The arm carries a tape head forward from a gantry carriage. Datum: the centre of the top of a steel neck, 76 mm wide and 10 mm from front to back.

- Neck: three M6 screws from above, at the centre and 31 mm to each side; two 4 mm pins, 20 mm to each side, standing up 6 mm.
- Head slide: a flat back, 82 mm wide, 79 mm forward. Three M5 screws come from its front at 0 and ±28 mm, 7.5 mm up.
- Cable mast on top: two M4 screws, 18 and 32 mm left, 32 mm forward.
- Sensor flag: two M3 screws at ±8 mm, 7.5 mm up, on a face 18 mm behind the neck.

A fixed lid lies 3 mm below the neck's top. From 9 mm forward to the rear, a fixed tray passes 19 mm above it. One of the tray's M3 screws, 10 mm behind the datum, ends 2.5 mm below the tray, and the arm travels sideways under it.

The press pushes up with 60 N, 173 mm forward and about 320 mm down. Tape position depends on stiffness. 100 a year.

Between lid and tray there is room for one plain plate. I make it 15 mm thick, 82 mm wide and 97 mm long, which leaves 4 mm under the tray and 1.5 mm under the screw's end. It is milled from 6061 in two set-ups, with the edge holes drilled in a jig.

At the neck the moment is 60 x 173 = 10,400 N mm. Even with the three counterbores and two pin holes taken out of the width, the stress is 10,400 / (41 x 15² / 6) = 7 MPa. Stiffness matters more: the overhang tilts by about 0.4 mrad, some 0.1 mm sideways at the tape.

The M6 heads are sunk 5.5 mm, since they pass under the tray. The pins enter reamed holes 7 mm deep from below. The front edge takes the M5 threads, 14 mm deep and in mid-thickness, with 5 mm of metal above and below. Blind M4 threads on top and M3 threads in the rear edge hold mast and flag.

The model, in CadQuery:

```python
"""Carriage arm. The datum, the centre of the neck's top, lies at (0, 15.5, 0); the front looks toward -y."""

import cadquery as cq

UP = (0, 0, 1)
DOWN = (0, 0, -1)
FRONT = (0, -1, 0)
BACK = (0, 1, 0)


def grid(firsts, seconds):
    return [(a, b) for a in firsts for b in seconds]


def pair(middle, half):
    return (middle - half, middle + half)


PITCH = {3: 0.5, 4: 0.7, 5: 0.8, 6: 1, 8: 1.25, 10: 1.5}
CLEAR = {3: 3.4, 4: 4.5, 5: 5.5, 6: 6.6, 8: 9, 10: 11}
COUNTERBORE = {3: 6.5, 4: 8, 5: 9.5, 6: 11}
THREAD_DEPTH = {3: 8, 4: 10, 5: 12, 6: 15}
LEAD_IN, REAM_STOCK = 0.4, 0.1
DOWEL_D = 4
BRIDGE_Y = 456.5
FLAG_SCREW_X = pair(0, 8)
NECK_Y = 15.5
ARM_T = 15
ARM_REAR = 33.5
NECK_SCREW_X, NECK_DOWEL_X, NECK_SINK, ARM_SCREW_X = (-31, 0, 31), pair(0, 20), 5.5, (-28, 0, 28)
MAST_AT = (-25, 1.5)
MAST_SCREWS = grid(pair(0, 7), [-18])
Z_FACE = 383
Z_W = 82
Z_BASE_T = 10


def face(way, origin):
    """A workplane at the origin that looks along way, with its x along the part's x."""
    return cq.Workplane(cq.Plane(origin=origin, xDir=(1, 0, 0), normal=way))


def tapped(body, plane, points, m, depth=None):
    """A thread at its major diameter; a blind one is drilled three pitches deeper."""
    depth = depth or THREAD_DEPTH[m]
    return (
        body.copyWorkplane(plane)
        .pushPoints(points)
        .hole(m, depth)
        .copyWorkplane(plane)
        .pushPoints(points)
        .hole(m - PITCH[m], depth + 3 * PITCH[m])
    )


def dowelled(body, plane, points, d, depth):
    """A blind reamed hole with a lead-in and room under the reamer."""
    return (
        body.copyWorkplane(plane)
        .pushPoints(points)
        .cskHole(d, d + 2 * LEAD_IN, 90, depth)
        .copyWorkplane(plane)
        .pushPoints(points)
        .hole(d - REAM_STOCK, depth + 1)
    )


nose = Z_FACE + Z_BASE_T - BRIDGE_Y
part = (
    cq.Workplane("XY")
    .box(Z_W, ARM_REAR - nose, ARM_T, centered=(True, False, False))
    .translate((0, nose, 0))
    .copyWorkplane(face(UP, (0, NECK_Y, ARM_T)))
    .pushPoints(grid(NECK_SCREW_X, [0]))
    .cboreHole(CLEAR[6], COUNTERBORE[6], NECK_SINK)
)
part = dowelled(part, face(DOWN, (0, NECK_Y, 0)), grid(NECK_DOWEL_X, [0]), DOWEL_D, 7)
part = tapped(part, face(FRONT, (0, nose, ARM_T / 2)), grid(ARM_SCREW_X, [0]), 5, depth=14)
part = tapped(part, face(UP, (*MAST_AT, ARM_T)), MAST_SCREWS, 4)
part = tapped(part, face(BACK, (0, ARM_REAR, ARM_T / 2)), grid(FLAG_SCREW_X, [0]), 3)

result = part
```
